Background: this plate closes the top of a fuse link and carries the lug by which an insulated handle pulls it out.

Datum is the blade axis, x to the rear.

- Lug: 2 mm thick, neck 6 mm wide for a 2.5 mm catch plate, head 10 mm wide with its grip edge at x = −28. Pull: 125 N towards −x.
- Blade: 15 × 6 mm, rear edge tapering to 3.4 mm over 3.5 mm. Its root, 15.3 mm over the ends and 4 mm thick, must be gripped.
- Four 2.9 mm screws, 37 × 21 mm pattern centred at x = −0.5, in a ceramic body with 1% scatter. The body is 45.5 × 29.5 mm about the same centre.
- A 5.8 mm spring cup at x = −12.5.
- An indicator leg 5 × 1.5 mm at x = −20. Its 8 mm wide paddle must pass at assembly, then be caught from below.
- Room: 30 mm wide; only neck and head beyond x = −25.5.
- Quantity: 300,000 a year.

One 2 mm sheet serves as both lid and lug. Aluminium 5052-H32 is light and stamps well, and the neck sees only 125 / (6 × 2) = 10 MPa. A rib 0.8 mm high, pressed along the lug, stiffens it against bending out of its plane.

The blade slot is 15.2 × 6.2 mm: it slides down the blade with 0.1 mm all round, then grips the 15.3 mm root by 0.1 mm.

The leg's slot is 8.6 mm long but set 1.5 mm off centre. Shifted aside, the 8 mm paddle goes through; centred again, it catches by 1.2 mm on the short side.

Screw holes of 3.5 mm give 0.3 mm around each screw, against about 0.2 mm of scatter over half the pattern. The cup's hole is countersunk to 6.6 mm to clear the bend under its flange. A shallow crosshatch comes from the flattening die.

CAD program (build123d, mm):

```python
"""Top plate."""

from build123d import *

BLADE_W, BLADE_T, BLADE_R = 15, 6, 2.3
NOSE_L, NOSE_T, NOSE_R, NOSE_BLEND = 3.5, 3.4, 1.8, 6  # the rear edge tapers to part the base's jaws
LUG_GRIP = 35.5  # from the blade's rear edge to the lug's head; the standard allows 34.2 to 35.8
LUG_W, LUG_L, NECK_W, NECK_L, SHOULDER_W = 10, 7.5, 6, 2.7, 20.5  # the neck takes a handle's catch plate to 2.5 thick
BODY_X = -0.5  # the standard lets the body stand 15 behind the blade at most
CHANNEL_X = -20
HEAD_D = 5.5
SCREW_PITCH = (37, 21)
CLEAR_D = 3.5  # the plate's holes take up 1% of scatter in the fired body
PLATE_T, PLATE_D, PLATE_W, PLATE_R = 2, 44.5, 28.5, 3
LUG_R, NOTCH_R = 1.2, 0.5
RIB_X, RIB_L, RIB_W, RIB_H, RIB_R = -31, 15, 3.8, 0.8, 1.5  # it runs out at the lug's tip
SLOT_D, SLOT_W, SLOT_Y, SLOT_R = 2, 8.6, 1.5, 0.3  # wider on one side, to let the flag's paddle through
HATCH_PITCH, HATCH_W, HATCH_H = 1.2, 1, 0.1  # crosshatch of the flattening die
PORT_X, PORT_D, PORT_SINK = -12.5, 5.8, 6.6  # the cup's hole
BLADE_PLAY = 0.2
CUP_FLANGE = 7.2
SCREW_PLACES = [(BODY_X + p.position.X, p.position.Y) for p in GridLocations(*SCREW_PITCH, 2, 2)]
STANDING = (Align.CENTER, Align.CENTER, Align.MIN)


def mirrored(half):
    return half + [(x, -y, r) for x, y, r in reversed(half)]


LUG_X = BLADE_W / 2 - LUG_GRIP
PLATE_FRONT = BODY_X - PLATE_D / 2
PLATE_OUTLINE = mirrored([
    (PLATE_FRONT + PLATE_D, PLATE_W / 2, PLATE_R), (PLATE_FRONT, PLATE_W / 2, PLATE_R), (PLATE_FRONT, SHOULDER_W / 2, NOTCH_R),
    (LUG_X + NECK_L, SHOULDER_W / 2, LUG_R), (LUG_X + NECK_L, NECK_W / 2, NOTCH_R), (LUG_X, NECK_W / 2, NOTCH_R),
    (LUG_X, LUG_W / 2, LUG_R), (LUG_X - LUG_L, LUG_W / 2, LUG_R)])


def blade_outline(play=0):
    """Section of a blade, or with play of its slot."""
    w, t = (BLADE_W + play) / 2, (BLADE_T + play) / 2
    return mirrored([(w, (NOSE_T + play) / 2, NOSE_R), (w - NOSE_L, t, NOSE_BLEND), (-w, t, BLADE_R)])


def rounded(corners):
    with BuildSketch(mode=Mode.PRIVATE) as shape:
        Polygon(*[(x, y) for x, y, _ in corners], align=None)
        for x, y, r in corners:
            fillet(shape.vertices().sort_by_distance((x, y, 0))[0], r)
    return shape.sketch


def plate_blank(flag_slot):
    with BuildSketch(mode=Mode.PRIVATE) as blank:
        add(rounded(PLATE_OUTLINE))
        add(rounded(blade_outline(BLADE_PLAY)), mode=Mode.SUBTRACT)
        with Locations(*SCREW_PLACES):
            Circle(CLEAR_D / 2, mode=Mode.SUBTRACT)
        with Locations((PORT_X, 0)):
            Circle(PORT_D / 2, mode=Mode.SUBTRACT)
        if flag_slot:
            with Locations((CHANNEL_X, SLOT_Y)):
                RectangleRounded(SLOT_D, SLOT_W, SLOT_R, mode=Mode.SUBTRACT)
    return blank.sketch


def ribbed_sheet():
    """Sheet with the lug's rib pressed outward."""
    with BuildPart(mode=Mode.PRIVATE) as sheet:
        Box(3 * PLATE_D, 2 * PLATE_W, PLATE_T, align=STANDING)
        for level, mode in ((PLATE_T, Mode.ADD), (0, Mode.SUBTRACT)):
            with BuildSketch(Plane.XY.offset(level)), Locations((RIB_X, 0)):
                SlotOverall(RIB_L, RIB_W)
            extrude(amount=RIB_H, taper=45, mode=mode)
            fillet(sheet.edges().filter_by_position(Axis.Z, level + 0.9 * RIB_H, level + 1.1 * RIB_H).filter_by(Plane.XY), RIB_R)
    return sheet.part


def crosshatch(blank):
    """Shallow square pits on a diagonal grid, clear of the plate's edges, seats and lug."""
    with BuildPart(mode=Mode.PRIVATE) as pit:
        with BuildSketch() as mouth:
            Rectangle(HATCH_W, HATCH_W, rotation=45)
        loft([mouth.face(), Vertex(0, 0, -HATCH_H)], ruled=True)
    margin, count = 0.8 * HATCH_W, round((PLATE_D + PLATE_W) / HATCH_PITCH)
    with BuildSketch(mode=Mode.PRIVATE) as field:
        add(offset(blank, -margin, mode=Mode.PRIVATE))
        split(bisect_by=Plane.YZ.offset(LUG_X + NECK_L))
        with Locations(*SCREW_PLACES):
            Circle(HEAD_D / 2 + margin, mode=Mode.SUBTRACT)
        with Locations((PORT_X, 0)):
            Circle(CUP_FLANGE / 2 + margin, mode=Mode.SUBTRACT)
        with Locations((RIB_X, 0)):
            SlotOverall(RIB_L + 2 * margin, RIB_W + 2 * margin, mode=Mode.SUBTRACT)
    face = field.faces().sort_by(SortBy.AREA)[-1]
    grid = [p.position.rotate(Axis.Z, 45) for p in GridLocations(HATCH_PITCH, HATCH_PITCH, count, count).local_locations]
    return Compound([Pos(p.X, p.Y, PLATE_T) * pit.solid() for p in grid if face.is_inside(p)])


flag_slot = True

blank = plate_blank(flag_slot)
sheet, pits = ribbed_sheet(), crosshatch(blank)
with BuildPart() as plate:
    extrude(blank, amount=2 * PLATE_T, dir=(0, 0, 1))
    add(sheet, mode=Mode.INTERSECT)
    with Locations((PORT_X, 0, PLATE_T)):
        CounterSinkHole(PORT_D / 2, PORT_SINK / 2, counter_sink_angle=90)
    add(pits, mode=Mode.SUBTRACT, clean=False)

result = plate.part
```
